Four legs carry a spraying drone that weighs 36 kg full and is often dropped onto stubble at 3 g, or 265 N a leg.

The datum is the underside of the hub. There the leg enters a socket bored 18.1 mm, from 2 to 36 mm below the datum, and an M4 bolt crosses it at 22 mm. The bolt lies in the plane in which the leg spreads. A clamp for 18 mm tube, 24 mm high, grips the leg 221 mm below the datum and carries part of the tank. It must not slide down in a hard landing. The leg has to be upright as far as that clamp.

The ground is 497 mm below the datum. For stability the foot should stand at least 120 mm outside the upper leg. A rubber foot with a 17.5 mm bore and a round sole of 11 mm radius goes on the end. 1,200 a year, washed down daily.

One bent tube does it, with no welded knee to crack. The sockets and clamps fix 18 mm outside; the load sets the wall.

The upper part drops straight past the clamp. Then one 40 degree bend carries the foot 133 mm outward. Its radius is 72 mm, four diameters, which draw-bending handles without a special tool.

At 3 g the moment is 265 N x 0.133 m = 35 N m. The bolt holes lie in the plane of bending, so they are the weak section, with 278 mm³ left in a 2.5 mm wall. That gives 126 MPa, even without help from the socket. 6061-T6 yields at about 276 MPa.

The bolt hole is 4.2 mm. A 3 mm cross hole just under the clamp takes a pin that stops it sliding. This hole runs across the plane of bending, where it costs little strength. Both are drilled in a jig after bending, and the leg is anodised.

The part in OpenSCAD (millimetres):

```openscad
// Leg. Origin: the middle of its upper end, 2 mm below the underside of the hub. z points up, and the foot spreads toward +x.

$fn = 180;

ARM_Z = 525;
HUB_GAP = 50;
PLATE_T = 3;
FLOOR_Z = ARM_Z - HUB_GAP / 2;
UNDER_Z = FLOOR_Z - PLATE_T;
LEG_D = 18;
LEG_WALL = 2.5;
LEG_BEND = 40;
LEG_BEND_R = 72;
KNEE_Z = 169;
FOOT_R = 11;
LEG_TOP = UNDER_Z - 2;
THIGH = LEG_TOP - KNEE_Z;
SHIN = (KNEE_Z - FOOT_R) / cos(LEG_BEND);
LEG_BOLT = 22;
LEG_BOLT_HOLE = 4.2;
CRADLE_Z = 276;
TEE_RUN = 24;
STOP_PIN_D = 3;
STOP_PIN_Z = CRADLE_Z - (TEE_RUN + STOP_PIN_D) / 2;

BEND_RUN = LEG_BEND_R * tan(LEG_BEND / 2);  // from the knee's corner to either end of the bend
eps = 0.01;

// A solid round bar along the leg's centre line, longer by extra at both ends
module bent_bar(r, extra = 0) {
    // thigh
    translate([0, 0, -THIGH + BEND_RUN - eps])
        cylinder(r = r, h = THIGH - BEND_RUN + eps + extra);

    // knee
    translate([LEG_BEND_R, 0, -THIGH + BEND_RUN])
        rotate([-90, 0, 180])
            rotate_extrude(angle = LEG_BEND)
                translate([LEG_BEND_R, 0])
                    circle(r = r);

    // shin
    translate([0, 0, -THIGH])
        rotate([0, -LEG_BEND, 0])
            translate([0, 0, -SHIN - extra])
                cylinder(r = r, h = SHIN - BEND_RUN + eps + extra);
}

difference() {
    bent_bar(LEG_D / 2);
    bent_bar(LEG_D / 2 - LEG_WALL, extra = 1);

    // bolt hole
    translate([0, 0, UNDER_Z - LEG_BOLT - LEG_TOP])
        rotate([0, 90, 0])
            cylinder(d = LEG_BOLT_HOLE, h = 2 * LEG_D, center = true);

    // stop pin hole
    translate([0, 0, STOP_PIN_Z - LEG_TOP])
        rotate([90, 0, 0])
            cylinder(d = STOP_PIN_D, h = 2 * LEG_D, center = true);
}
```
